- Wheel body for a light indoor robot car, 40,000 a year, visible and cheap.
- Datum: the wheel's middle plane on the axle; inboard is negative.
- Shaft: nylon, 5.4 mm across with flats 3.7 mm apart, its tip at −10.0 mm. The flats start at −18.4 mm and the gearbox at −18.6 mm. The wheel must fit quickly, stay on in use and come off for service.
- Tyre: hollow rubber, 25 mm wide, 67 mm across. Its beads have a free bore of 47 mm and their outer edges lie 22.2 mm apart. It must not creep sideways or slip.
- Nearby: screw heads reach out to −13.8 mm, at 19 to 25 mm from the axle.
- Loads: 4.2 N of weight, and 0.2 N m if the wheel is held.

Grip on the shaft decides this part, as both mouldings vary. The socket is 7.5 mm deep and nearly size for size. Two small ribs on each flat stand 0.08 mm into the shaft; they crush to suit each pair, where a plain press fit would be loose on one and split the next. The hub wall is 1.5 mm. The flats take 0.2 N m with roughly 10 MPa at their edges, which ABS stands.

The tyre's seat is 48.8 mm across, so the beads stretch by 1.8 mm and hold by their own tension. Flanges 52 mm across, one at each side, stop them creeping, yet are low enough to stretch the tyre over.

Five spokes, 2.5 mm thick, join hub and barrel, each stiffened by a 1.2 mm rib behind. The barrel stops at −12.5 mm, 1.3 mm clear of the screw heads, and only the slim hub reaches further in, to −17.5 mm. One ABS moulding does it all, with slides for the tyre's seat.

The model, in FreeCAD:

```python
"""Rim."""

import math
import FreeCAD as App
import Part
from FreeCAD import Vector

BOX_X = 38  # middle of each gearbox from the centre line
DRAFT = 0.6
SHAFT_D = 5.4
SHAFT_FLATS = 3.7
SHAFT_L = 37
TRACK = 133
WHEEL_W = 25
RIM_D, RIM_SEAT_D, RIM_FLANGE = 52, 48.8, 1.3
RIM_LIP_R, RIM_BORE_R, RIM_LEDGE_Z = 23.2, 22.2, 9.6
RIM_STEP_R, RIM_STEP = 24.6, 0.4
SPOKES, SPOKE_TIP_W, SPOKE_VALLEY, SPOKE_FILLET, SPOKE_T, SPOKE_TOP = 5, 4.2, 10, 3, 2.5, 12
SPOKE_BLEND = 0.7
DIMPLE_AT, DIMPLE_D = 14.5, 1.2
RIB_T, RIB_FOOT = 1.2, 3.5  # behind each spoke
DISH_R, DISH_FLOOR_R, DISH_Z, HUB_CAP_R, HUB_CAP_Z = 8.2, 6.8, 7.2, 3.6, 10
HUB_D, SOCKET_DEPTH, SOCKET_GRIP, HUB_CORE_D = 8.4, 7.5, 0.02, 3.4
CRUSH_RIB_R, CRUSH_RIB_PITCH, CRUSH_GRIP = 0.2, 2.4, 0.16  # two ribs on each flat of the socket hold the wheel, and take up the scatter of both mouldings
HUB_END = BOX_X + SHAFT_L / 2 - SOCKET_DEPTH - TRACK / 2
ORIGIN, X_AXIS, Z_AXIS = Vector(0, 0, 0), Vector(1, 0, 0), Vector(0, 0, 1)


def slope(height, degrees=DRAFT):
    return height * math.tan(math.radians(degrees))


def polar(radius, degrees):
    return radius * math.cos(math.radians(degrees)), radius * math.sin(math.radians(degrees))


def outline(*corners):
    """Face in XY through corners (x, y), or (x, y, radius) for a rounded one."""
    points = [Vector(c[0], c[1], 0) for c in corners]
    runs = []
    for i, (p, corner) in enumerate(zip(points, corners)):
        if len(corner) == 2:
            runs.append([p])
            continue
        radius = corner[2]
        a = (points[i - 1] - p).normalize()
        b = (points[(i + 1) % len(points)] - p).normalize()
        half = a.getAngle(b) / 2
        reach = radius / math.tan(half)
        middle = p + (a + b).normalize() * (radius / math.sin(half) - radius)
        runs.append([p + a * reach, middle, p + b * reach])
    edges = []
    for i, run in enumerate(runs):
        if len(run) == 3:
            edges.append(Part.Arc(*run).toShape())
        edges.append(Part.LineSegment(run[-1], runs[(i + 1) % len(runs)][0]).toShape())
    return Part.Face(Part.Wire(edges))


def upright(*corners):
    """The same outline in the XZ plane."""
    return outline(*corners).rotated(ORIGIN, X_AXIS, 90)


def turned(*corners):
    """Outline (r, z) revolved about Z, with the seam between two spokes."""
    return upright(*corners).revolve(ORIGIN, Z_AXIS, 360).rotated(ORIGIN, Z_AXIS, 180 / SPOKES)


face, flange_r, seat_r = WHEEL_W / 2, RIM_D / 2, RIM_SEAT_D / 2
knee, fall = SPOKE_VALLEY + 2, (SPOKE_TOP - RIM_LEDGE_Z - 0.3) / (RIM_BORE_R - SPOKE_VALLEY - 2)

dome = turned((0, 0), (flange_r, 0), (flange_r, SPOKE_TOP - fall * (flange_r - knee)), (knee, SPOKE_TOP, SPOKE_VALLEY), (0, SPOKE_TOP))
tip = math.degrees(math.asin(SPOKE_TIP_W / 2 / RIM_LIP_R))
corners = []
for k in range(SPOKES):
    turn = 360 * k / SPOKES
    corners += [polar(RIM_LIP_R, turn - tip), polar(RIM_LIP_R, turn + tip),
                (*polar(SPOKE_VALLEY, turn + 180 / SPOKES), SPOKE_FILLET)]
star = outline(*corners)
spider = dome.common(star.extrude(Vector(0, 0, face)))
flanks = [f for f in spider.Faces if f.BoundBox.ZLength > face / 2 and math.hypot(f.CenterOfMass.x, f.CenterOfMass.y) < RIM_BORE_R]
spider = spider.makeFillet(SPOKE_BLEND, [e for f in flanks for e in f.Edges if e.CenterOfMass.z > RIM_LEDGE_Z])
# the web's back, and its run into the barrel
web = turned((DISH_R, face), (RIM_BORE_R - 1.6, face), (RIM_BORE_R + 0.4, RIM_LEDGE_Z - 0.3),
             (RIM_BORE_R + 0.4, RIM_LEDGE_Z - SPOKE_T), (knee, SPOKE_TOP - SPOKE_T), (DISH_R, SPOKE_TOP - SPOKE_T))
spider = spider.common(web)
for k in range(SPOKES):
    x, y = polar(DIMPLE_AT, 360 * k / SPOKES)
    spider = spider.cut(Part.makeCylinder(DIMPLE_D / 2, 1, Vector(x, y, SPOKE_TOP - 1)))

side = upright((DISH_FLOOR_R + 1, DISH_Z - SPOKE_T + 0.3), (RIM_LIP_R, RIB_FOOT), (RIM_LIP_R, RIM_LEDGE_Z - 1.5),
               (SPOKE_VALLEY + 2, SPOKE_TOP - 1.5), (DISH_R + 1, SPOKE_TOP - 1.5))
rib = side.translated(Vector(0, -RIB_T / 2 - 0.1, 0)).extrude(Vector(0, RIB_T + 0.2, 0))
section = upright((-RIB_T / 2 + slope(face), 0), (RIB_T / 2 - slope(face), 0), (RIB_T / 2, face), (-RIB_T / 2, face))
rib = rib.common(section.rotated(ORIGIN, Z_AXIS, 90).extrude(Vector(RIM_D, 0, 0)))

barrel = turned((RIM_LIP_R, -face, 0.5), (flange_r, -face, 0.5), (flange_r, RIM_FLANGE - 0.1 - face), (seat_r, RIM_FLANGE + 0.1 - face),
                (seat_r, face - RIM_FLANGE - 0.1), (flange_r, face - RIM_FLANGE + 0.1), (flange_r, face, 0.5), (RIM_STEP_R + RIM_STEP / 2, face),
                (RIM_STEP_R, face - RIM_STEP), (RIM_LIP_R + 0.3, face - RIM_STEP, 0.5), (RIM_LIP_R, RIM_LEDGE_Z), (RIM_BORE_R, RIM_LEDGE_Z))
# dish, hub cap and hub tube
back = DISH_Z - SPOKE_T
hub = turned((0, HUB_CAP_Z), (HUB_CAP_R - 0.2, HUB_CAP_Z, 0.8), (HUB_CAP_R, DISH_Z), (DISH_FLOOR_R, DISH_Z), (DISH_R, SPOKE_TOP), (DISH_R + 1.8, SPOKE_TOP),
             (DISH_R + 1.8, SPOKE_TOP - SPOKE_T), (DISH_FLOOR_R + 1.6, back), (HUB_D / 2 + slope(back - HUB_END), back), (HUB_D / 2, HUB_END), (0, HUB_END))
ribs = [rib.rotated(ORIGIN, Z_AXIS, 360 * k / SPOKES) for k in range(SPOKES)]
rim = barrel.multiFuse([hub, spider] + ribs).removeSplitter()

# socket for the TT output shaft
r, y = (SHAFT_D - SOCKET_GRIP) / 2, (SHAFT_FLATS - SOCKET_GRIP) / 2
x = math.sqrt(r ** 2 - y ** 2)
socket = Part.Face(Part.Wire([
    Part.Arc(Vector(x, -y, HUB_END), Vector(r, 0, HUB_END), Vector(x, y, HUB_END)).toShape(),
    Part.LineSegment(Vector(x, y, HUB_END), Vector(-x, y, HUB_END)).toShape(),
    Part.Arc(Vector(-x, y, HUB_END), Vector(-r, 0, HUB_END), Vector(-x, -y, HUB_END)).toShape(),
    Part.LineSegment(Vector(-x, -y, HUB_END), Vector(x, -y, HUB_END)).toShape(),
]))
rim = rim.cut(socket.extrude(Vector(0, 0, SOCKET_DEPTH)))
mouth = [e for e in rim.Edges if e.CenterOfMass.z < HUB_END + 0.01 and e.Length < SHAFT_D]
rim = rim.makeChamfer(0.4, mouth)

crush_ribs = []
for x in (-CRUSH_RIB_PITCH / 2, CRUSH_RIB_PITCH / 2):
    for side_y in (-1, 1):
        y = side_y * ((SHAFT_FLATS - CRUSH_GRIP) / 2 + CRUSH_RIB_R)
        crush_ribs.append(Part.makeCone(CRUSH_RIB_R / 2, CRUSH_RIB_R, 1, Vector(x, y, HUB_END + 0.5)))
        crush_ribs.append(Part.makeCylinder(CRUSH_RIB_R, SOCKET_DEPTH - 1.5, Vector(x, y, HUB_END + 1.5)))
rim = rim.multiFuse(crush_ribs).removeSplitter()

# cored out behind the socket
depth = HUB_CAP_Z - 1.8 - HUB_END - SOCKET_DEPTH
rim = rim.cut(Part.makeCone(HUB_CORE_D / 2, HUB_CORE_D / 2 - slope(depth), depth, Vector(0, 0, HUB_END + SOCKET_DEPTH)))

result = rim
Part.show(result)
```
